A 6 mm encoder cable leaves a motor's plastic cover through the roof, and this part must seal it there against water jets and oil mist. The roof is about 2 mm thick, with a window 10 mm along the motor and 12 mm across, corners rounded to 3.8 mm; from the window's centre the flat surface runs 8.5 mm to the rear and 18 mm to either side, and 19 mm of height is free above. Inside the cover, a screwed clamp takes any pull on the cable; its top lies 6.3 mm below the roof's outer face, and this part must end above it. The cable is drawn through after this part is in place, a tug must not pull the seal out, and 20,000 are needed a year.

The order of assembly helps here: the bush goes in empty and soft, and the cable then fills it and stops it from folding. So it needs no clip. Nitrile rubber stands the oil.

Its nose is about 0.5 mm smaller than the window on each side and ramps out to a lip that catches 0.95 mm under the roof. The neck is moulded 0.25 mm oversize on each side, so it presses on the window's edge all round. The hole is 5.7 mm for the 6 mm cable and runs through the full 13.3 mm, which gives a long seal.

Outside, a block 24 mm wide and 8.3 mm high covers the window and supports the cable where it bends. It reaches 7.4 mm to the rear, within the flat. The mould parts along a shallow groove across the block, and a pin drawn upward forms the hole.

The model, in FreeCAD:

```python
"""Cable bush."""

import math
import FreeCAD as App
import Part
from FreeCAD import Vector

cover_wall = 2
bush_w = 24
bush_h = 8.3
bush_front = 10.8
bush_rear = 7.4
bush_slope = 2.4
bush_lean = 0.5
bush_seam = (1, 0.4, 0.3)  # place, width, depth
bush_window, bush_window_r, bush_squeeze, bush_lip, bush_nose_h = (10, 12), 3.8, 0.25, 0.7, 3
cable_d = 6
cable_grip = 0.3


def rounded_rectangle(x, z, length, width, r):
    arcs = []
    for sx, sy, angle in ((1, 1, 0), (-1, 1, 90), (-1, -1, 180), (1, -1, 270)):
        centre = Vector(x + sx * (length / 2 - r), sy * (width / 2 - r), z)
        arcs.append(Part.makeCircle(r, centre, Vector(0, 0, 1), angle, angle + 90))
    edges = []
    for arc, following in zip(arcs, arcs[1:] + arcs[:1]):
        start = arc.valueAt(arc.LastParameter)
        end = following.valueAt(following.FirstParameter)
        edges += [arc, Part.makeLine(start, end)]
    return Part.Wire(edges)


def bush_block(inset=0):
    top = bush_h - inset
    sections = []
    for z, front, rear, w in ((0, bush_front, bush_rear, bush_w), (top, bush_front - bush_slope, bush_rear - bush_lean, bush_w - 2 * bush_lean)):
        sections.append(rounded_rectangle((rear - front) / 2, z, front + rear, w - 2 * inset, 1.2))
    block = Part.makeLoft(sections, True, True)
    return block.makeFillet(0.7 - inset, [e for e in block.Edges if e.CenterOfMass.z > top - 0.01])


def make_cable_bush():
    """X runs along the motor, Z up from the cover. Its nose is smaller than the window and its lip catches under the wall; it goes in empty,
    and the cable, drawn through it afterwards, locks it there. The neck is drawn as moulded, wider than the window."""
    place, width, depth = bush_seam

    def grown(by, z):
        return rounded_rectangle(0, z, *[size + 2 * by for size in bush_window], bush_window_r + by)

    # the seam, on the mould's parting line
    seam = Part.makeBox(width, 2 * bush_w, 2 * bush_h, Vector(place - width / 2, -bush_w, 0))
    bush = bush_block().cut(seam.cut(bush_block(depth)))

    neck = Part.Face(grown(bush_squeeze, 0)).extrude(Vector(0, 0, -cover_wall))
    lip = bush_squeeze + bush_lip
    nose_end = -cover_wall - bush_nose_h
    nose = Part.makeLoft([
        grown(lip, -cover_wall),
        grown(lip - bush_nose_h * math.tan(math.radians(26)), nose_end),
    ], True, True)
    bush = bush.fuse(neck).fuse(nose).removeSplitter()

    bore = Part.makeCylinder((cable_d - cable_grip) / 2, bush_h - nose_end, Vector(0, 0, nose_end))
    return bush.cut(bore).removeSplitter()


result = make_cable_bush()
Part.show(result)
```
